Please design the hidden body of a pyramid puzzle's centre piece. It turns on an axle, carries three coloured caps and retains three edge pieces. Datum: the puzzle's middle, Z outward along the axle.

- Axle: 3 mm screw, plain above Z 11.5. The core ends at Z 10.5; stay clear.
- Tip: a cup turns inside, 8.2 mm across at its underside, Z 23.5, widening 0.6° a side upward; 2.1 N spring, 110 N press.
- Edges, on three axes 109.5° from Z: sides square to those axes, 7.04 mm out at the seam in their middle, from which they fall back 0.6° to either side. Their feet reach back to 2.4 mm under a sphere of 16.98 mm radius, 7 mm clear of Z, and push outward with up to 48 N. No rattle; oiled.
- Three 5 × 2 mm magnets face the edges' magnets across points 15.5 mm off Z at Z 23.
- Caps, between the edges: inner faces 19.3 mm from the middle, top's underside at Z 34.15. Each has two 1.95 mm sockets at x ±2.7, y −12, mouths at Z 16, and takes a 90 N pull.

400,000 a year.

The edges' sides already lean 19.5° to Z, so a cup with walls parallel to them draws straight off a mould. It is ABS, injection moulded along Z, with 1.5 mm walls and open where the caps close it.

The walls stand 0.2 mm off the edges at their seams. On each, a 2 mm wide pad crosses that gap to within 0.02 mm, an oil film, so the spring seats the frame on the edges without rattle. The pads lie just outside the track, where friction has a short lever. The track is a sphere of 17 mm radius with its rim rounded 0.4 mm to lead the feet in.

The stem, 5.4 mm with a 3.2 mm bore, starts at Z 12.5, 2 mm off the core. Its top narrows to a 4.6 mm ring, so the tip turns easily; 110 N puts 110 / 7.4 mm² = 15 MPa on it. A tube guides the cup with 0.2 mm all round.

Ribs cradle each magnet behind a 1 mm skin. The 2 mm pegs grip the sockets by 0.05 mm. ABS relaxes, so this grip only holds the caps until a drop of solvent cement in each socket has set. The caps shut in the magnets, so the cement must not be left out: 90 N along the pegs puts 90 / 34 mm² = 2.6 MPa of shear on it.

The part in build123d (millimetres):

```python
"""Centre frame. The pale cup inside a centre: three sliding sides with their pads, the track, a stem and a tube."""

from functools import cache
from math import asin, degrees, radians, sqrt, tan
from build123d import *

SIDE = 102  # edge of the sharp tetrahedron
FACE = SIDE / sqrt(24)  # middle to a face
CUT = FACE / 3  # middle to a layer cut, which runs through the middles of three faces
TIP_CUT = 35.8  # middle to a tip cut
LEAN = degrees(asin(1 / 3))  # of a face against its corner's axis
RIDGE_R = 1.3
NOSE_R = 3.5  # the six corners round the opening in each face
NOSE_BACK = 4.4  # from the middle of a face to a centre's corner
GAP, TIP_GAP = 0.2, 0.3  # between pieces that pass each other, and under a tip
TOP = TIP_CUT - TIP_GAP / 2  # top of a centre
WALL = 1.5
THIN = 1.0  # ribs, tubes, slots, and the skin over a layer magnet
DRAFT = 0.6
DECK = TOP - WALL  # underside of a centre's top
SKIRT = 10  # lowest land of a centre
PEG_D = 2
PEG_L = 3
PEG_LEAD = 0.3
CAP_PEGS, CAP_MOUTH = [(-2.7, -12), (2.7, -12)], 16
GLUE = 0.05
TRACK_R, TRACK_RIM_R = 17, 0.4
OIL = 0.02  # film on pads and track
PAD_AT, PAD_W, PAD_ARC, PAD_RAMP = 18.2, 2, 60, 0.8  # close to the track, where friction has little lever
PAD_ROOT = 0.2  # a pad runs on into its wall at 45 degrees, so that its ends stand on the rounded noses
SCREW_L = 30
ENGAGED = 7  # of the screw in the core; 0.5 more or less sets the tension
RUNNING_D = 3.2  # hole round the screw in the frame and the tip's cup
WASHER_T = 0.5
SPRING_FITTED = 8
ARM_L = 10.5
STEM_D, STEM_Z = 5.4, 12.5  # a centre's bearing: it stands off the core, and runs on the screw's plain shank
CUP_D = 8.5  # the tip's cup at Z 37.15, above this part
THRUST_D = 4.6  # top of the stem: the small ring on which a tip turns
HEAD_Z = ARM_L - ENGAGED + SCREW_L
WASHER_Z = HEAD_Z - WASHER_T
SPRING_Z = WASHER_Z - SPRING_FITTED
CUP_Z = SPRING_Z - WALL
MAGNET_D, MAGNET_T = 5, 2  # three pairs hold a layer with 37 N mm, against 16 of oiled friction
MAGNET_UP = 17  # along a sliding side, from its inner edge
RIB_PITCH, RIB_H = 3, 2  # three ribs cradle a magnet
SKIN = GAP / 2 + THIN  # from a layer cut to the magnet's seat on either side
THIRDS = [Rot(0, 0, turn) for turn in (0, 120, 240)]
NEXT_AXIS = Rot(-90 - LEAN, 0, 0)  # turns Z onto the axis of the corner toward +Y
SIDE_AT = NEXT_AXIS * Pos(0, -CUT * sqrt(2) - MAGNET_UP, CUT)  # between two magnets, Z into the edge
LOW, HIGH = (Align.CENTER, Align.CENTER, Align.MIN), (Align.CENTER, Align.CENTER, Align.MAX)


def taper(height):
    """What the draft takes off a wall of that height."""
    return height * tan(radians(DRAFT))


def pyramid(face, bottom, top, ridge_r=0):
    """A slice of the pyramid whose three faces lie `face` from the middle."""
    with BuildPart() as body:
        with BuildSketch(Plane.XY.offset(bottom)):
            RegularPolygon((3 * face - bottom) * tan(radians(LEAN)), 3, major_radius=False, rotation=90)
        extrude(amount=top - bottom, taper=LEAN)
        if ridge_r:
            fillet(body.edges().filter_by(Plane.XY, reverse=True), ridge_r)
    return body.part


def pegs(places, root, mouth):
    """Drafted pegs that stand from the height `root` and reach into sockets at `mouth`."""
    length = mouth + PEG_L - root
    with BuildPart() as body:
        with Locations(*[(x, y, root) for x, y in places]):
            Cone(PEG_D / 2 + taper(length), PEG_D / 2, length, align=LOW)
        chamfer(body.edges().group_by(Axis.Z)[-1], PEG_LEAD)
    return body.part


def cradle(wall, pull):
    """Three ribs that run along `pull`, notched for a magnet that lies on the plane `wall`."""
    with BuildPart() as body:
        with BuildSketch(Plane(wall.origin, x_dir=wall.z_dir.cross(Vector(pull)), z_dir=pull)):
            with GridLocations(RIB_PITCH, 0, 3, 1):
                Rectangle(THIN, 2 * RIB_H)
        extrude(amount=TRACK_R, taper=-DRAFT)
        with Locations(wall):
            Cylinder(MAGNET_D / 2 + GLUE, 4 * RIB_H, mode=Mode.SUBTRACT)
    return body.part


def recess(wall, pull=None):
    """Thins a wall to the plane `wall`, for a magnet. In a wall that leans, it runs out along `pull`."""
    with BuildPart() as body:
        with BuildSketch(wall) as floor:
            Circle(MAGNET_D / 2 + GLUE)
        extrude(amount=MAGNET_T)
        if pull:
            extrude(floor.sketch, MAGNET_T, dir=pull)
    return body.part


@cache
def octahedron(inset=0):
    """A solid centre with sharp rims; `inset` moves its hidden sides inward."""
    with BuildPart() as body:
        add(pyramid(FACE, 0, TOP, RIDGE_R))
        add(Rot(180, 0, 0) * pyramid(CUT - GAP / 2 - inset, -TIP_CUT, -SKIRT - inset), mode=Mode.INTERSECT)
        for third in THIRDS:
            split(bisect_by=Plane(third * Rot(-LEAN, 0, 0)).offset(NOSE_BACK + inset))
        noses = body.faces().filter_by(GeomType.PLANE).sort_by(lambda face: face.normal_at().Z)[1:4]
        fillet(noses.edges().filter_by(Plane.XY, reverse=True), NOSE_R - inset)
    return body.part


def frame_body():
    """A solid centre with its track, whose rim is rounded to lead the feet in."""
    with BuildPart() as body:
        add(octahedron())
        Sphere(TRACK_R, mode=Mode.SUBTRACT)
        fillet(body.faces().filter_by(GeomType.SPHERE).edges(), TRACK_RIM_R)
    return body.part


bore = CUP_D / 2 + GAP
floor = TRACK_R + WALL
wall = Plane(SIDE_AT * Pos(0, 0, -SKIN) * Rot(180, 0, 0))
with BuildPart() as pad:
    side, base = CUT - GAP / 2, PAD_W + 2 * PAD_RAMP
    for height, width in ((side - PAD_ROOT, base + 2 * PAD_ROOT), (side, base), (CUT + GAP / 2 - OIL, PAD_W)):
        with BuildSketch(Plane(NEXT_AXIS).offset(height)):
            SlotArc(Edge.make_circle(PAD_AT, start_angle=270 - PAD_ARC / 2, end_angle=270 + PAD_ARC / 2), width)
    loft(ruled=True)
with BuildPart() as room:
    add(octahedron(WALL))
    Sphere(floor, mode=Mode.SUBTRACT)
    Cone(bore + THIN + taper(TOP), bore + THIN, TOP, align=LOW, mode=Mode.SUBTRACT)
    ribs, seat = cradle(wall, (0, 0, -1)), recess(wall, (0, 0, 1))
    add([third * ribs for third in THIRDS], mode=Mode.SUBTRACT)
    add([third * seat for third in THIRDS])
    add([third * pegs(CAP_PEGS, SKIRT, CAP_MOUTH) for third in THIRDS], mode=Mode.SUBTRACT)
with BuildPart() as frame:
    add(frame_body())
    add(pyramid(FACE - WALL, 0, DECK), mode=Mode.INTERSECT)
    add([third * pad.part for third in THIRDS])
    add(room.part, mode=Mode.SUBTRACT)
    with Locations((0, 0, floor)):
        Cone(bore - taper(TOP - floor), bore, TOP - floor, align=LOW, mode=Mode.SUBTRACT)
        Cone(STEM_D / 2, STEM_D / 2 + taper(floor - STEM_Z), floor - STEM_Z, align=HIGH)
        Cone(STEM_D / 2 + taper(CUP_Z - floor), STEM_D / 2, CUP_Z - floor, align=LOW)
    chamfer(frame.edges().filter_by_position(Axis.Z, CUP_Z, CUP_Z), (STEM_D - THRUST_D) / 2)
    with Locations((0, 0, STEM_Z)):
        Cone(RUNNING_D / 2, RUNNING_D / 2 + taper(CUP_Z - STEM_Z), CUP_Z - STEM_Z, align=LOW, mode=Mode.SUBTRACT)

result = frame.part
```
